Infrared sensors in a robot vacuum cleaner look out through openings in its bumper, and this part closes those openings against dust while letting the infrared through and hiding what lies behind. The bumper's face has a radius of 164.7 mm at 47 mm above the floor and leans inward by 0.6° toward the top. Its recess is 1 mm deep, runs from 47 to 64 mm in height and 68.1° to each side of the nose, and its ends lean together upward by 3°. The openings behind are up to 13 mm high: one 47 mm wide at the nose, and one at each side that ends at 64°. The cleaner weighs 2.34 kg and meets furniture at 0.31 m/s. 50,000 are needed a year.

A knock brings ½ × 2.34 × 0.31² = 0.11 J, and the widest opening, at the nose, leaves 47 mm of the part's length without backing. The recess carries it above and below, so its free span there is the opening's height, 13 mm. Polycarbonate takes such blows where acrylic could crack, and it can be dyed dark yet stay clear to infrared.

The band is 1.62 mm thick: 0.97 in the recess and 0.65 proud of the bumper. It is 16.7 mm high, which leaves 0.15 mm above and below. Beyond the last opening it runs on for 4°, about 11 mm, as a land for the glue.

It is injection moulded with the draw upward, so both curved faces follow the bumper's 0.6° lean as their draft. The mould's halves meet on the two ends. These lean by 3°, like the recess, so that the steel closes without rubbing.

CAD program (build123d, mm):

```python
"""Bumper window."""

import math
from build123d import *

DRAFT, FINE_DRAFT, SHUT_OFF = 1, 0.6, 3
RIM_R = 165
NOSE_R = 153
BUMPER_Z = 18.5
BAND_PROUD = 0.65
WINDOW_Z = (47, 64)
WINDOW_ARC = 68


def polar(r, angle, about=(0, 0)):
    return about[0] + r * math.cos(math.radians(angle)), about[1] + r * math.sin(math.radians(angle))


def ahead(r, angle):
    """The point at radius r, so many degrees left of the nose."""
    return polar(r, angle - 90)


def outline(*corners):
    """A polygon; a third number rounds that corner."""
    with BuildSketch() as sketch:
        Polygon(*[c[:2] for c in corners], align=None)
        for x, y, radius in (c for c in corners if len(c) > 2):
            fillet(sketch.vertices().sort_by_distance((x, y, 0))[0], radius)
    return sketch.sketch


def prism(shapes, z0, z1, slope=DRAFT):
    """Sketches that lie at z0 and narrow by their draft on the way to z1."""
    solids = []
    for face in (f for shape in (shapes if isinstance(shapes, list) else [shapes]) for f in shape.faces()):
        solid = Solid.extrude(Pos(0, 0, z0) * face, (0, 0, z1 - z0))
        walls = [f for f in solid.faces() if abs(f.normal_at().Z) < 0.5]
        solids.append(solid.draft(walls, Plane((0, 0, z0), z_dir=(0, 0, z1 - z0)), slope) if slope else solid)
    return solids


def spun(profile, centres=((0, 0),), arc=360):
    """A profile of (r, z) turned about upright axes; an arc is centred on the nose."""
    solid = Solid.revolve((Plane.XZ * outline(*profile)).face(), arc, Axis.Z).rotate(Axis.Z, -90 - arc / 2)
    return [Pos(*c[:2]) * solid for c in centres]


def bumper_r(z):
    return RIM_R - (z - BUMPER_Z) * math.tan(math.radians(FINE_DRAFT))


def sector(heights, arc):
    """So many degrees to each side of the nose. Its sides lean, since a mould's halves meet on them."""
    low, high = heights
    return prism(outline(ahead(NOSE_R / 2, -arc), *[ahead(RIM_R + 40, f * arc) for f in (-1, -0.5, 0, 0.5, 1)], ahead(NOSE_R / 2, arc)), low - 0.5, high + 0.5, SHUT_OFF)[0]


def band(heights, depth, proud, arc):
    low, high = heights
    return (spun([(bumper_r(low) - depth, low), (bumper_r(low) + proud, low), (bumper_r(high) + proud, high), (bumper_r(high) - depth, high)], arc=200)[0] & sector(heights, arc)).solids()


with BuildPart() as window:
    add(band((WINDOW_Z[0] + 0.15, WINDOW_Z[1] - 0.15), 0.97, BAND_PROUD, WINDOW_ARC))

result = window.part
```
